In a flooded thruster motor, this piece joins magnet ring, shaft and propeller; 240 a year are needed. Take the face that runs toward the nearer bearing as zero, and measure downstream. A ground washer, 11 mm across, is bonded to that face. The magnet ring, 26.8 mm bore and 32 mm outside, ends at 3.9 mm. The propeller hub slips over with a 32.3 mm recess whose floor is at 6.9 mm; its web has a 9.3 mm centre hole up to 9.9 mm, and a tail cone continues that hole to 12.9 mm. Two M3 screws at 8.5 mm radius come through cone and hub and reach back to 0.9 mm. A 5.03 mm knurled shaft end is pressed in up to 9.9 mm. The piece carries 0.27 N m and 36 N of thrust either way at 5,400 rpm, in sea water beside stainless steel, and must let cooling water out of the motor through two 3 mm holes in the hub at 7.5 mm radius, square to the screws.

Everything here must run true to one axis, so the bell is turned, with magnet seat, thrust face and bore cut in one chucking. Aluminium keeps the rotor light. Hard anodising protects it beside the stainless shaft; threads and the seats of shaft and magnets stay bare for fit and bond. Bare aluminium against stainless steel corrodes fast in sea water, so the shaft is pressed in with retaining compound and the screws go in with threadlocker, which fill the gaps; under the magnet ring the glue does so.

The magnet ring sits on a 26.72 mm spigot against a 32 mm shoulder. At 0.27 N m the glue there carries about 20 N on nearly 300 mm², under 0.1 MPa. Torque goes from the ring through the bell to the hub, so the press fit only has to hold thrust, alignment and the bearings' drag.

A 9 mm pilot, 5 mm long, passes through the hub's web and 2 mm into the tail cone, and centres both. The M3 threads run right through the 6.9 mm body. Two 3 mm holes at 7.5 mm radius match the hub's and clear the thrust washer by 0.5 mm.

CAD program (CadQuery, mm):

```python
"""Rotor bell. z runs downstream; the brief's zero, the face with the washer, lies at z = 51.1 (BELL_FROM)."""

import cadquery as cq

TAIL_SCREW_R = 8.5
TAIL_VENT_R = 7.5
STEM_TO = 49.5
SLEEVE_FLANGE_T = 1
SHAFT_D = 5
END_FLOAT = 0.1
THRUST_WASHER_T = 0.5  # each flange runs on a ground washer: 0.5 MPa at 2.3 m/s under the full 36 N
FLUSH_D = 3  # through bell and hub to the tail cone's vents
MAGNET_BORE = 26.8
ROTOR_D = 32
MAGNET_TO = 55
BELL_TO = 58
BELL_PILOT_D = 9
BELL_PILOT_TO = 63


def turned(points):
    """Revolves a half section of (diameter, z) points about z."""
    return cq.Workplane("XZ").polyline([(d / 2, z) for d, z in points]).close().revolve(360, (0, 0), (0, 1))


THRUST_ROOM = SLEEVE_FLANGE_T + END_FLOAT + THRUST_WASHER_T
BELL_FROM = STEM_TO + THRUST_ROOM
BELL = [(MAGNET_BORE - 0.9, BELL_FROM), (MAGNET_BORE - 0.08, BELL_FROM + 0.4), (MAGNET_BORE - 0.08, MAGNET_TO), (ROTOR_D, MAGNET_TO), (ROTOR_D, BELL_TO - 0.4), (ROTOR_D - 0.8, BELL_TO),
        (BELL_PILOT_D, BELL_TO), (BELL_PILOT_D, BELL_PILOT_TO - 0.4), (BELL_PILOT_D - 0.8, BELL_PILOT_TO)]

bell = turned([*BELL, (SHAFT_D, BELL_PILOT_TO), (SHAFT_D, BELL_FROM + 0.3), (SHAFT_D + 0.6, BELL_FROM)])
holes = (
    cq.Workplane("XY", origin=(0, 0, BELL_FROM))
    .pushPoints([(0, TAIL_SCREW_R), (0, -TAIL_SCREW_R)])
    .circle(3 / 2)
    .pushPoints([(TAIL_VENT_R, 0), (-TAIL_VENT_R, 0)])
    .circle(FLUSH_D / 2)
    .extrude(BELL_TO - BELL_FROM)
)

result = bell.cut(holes)
```
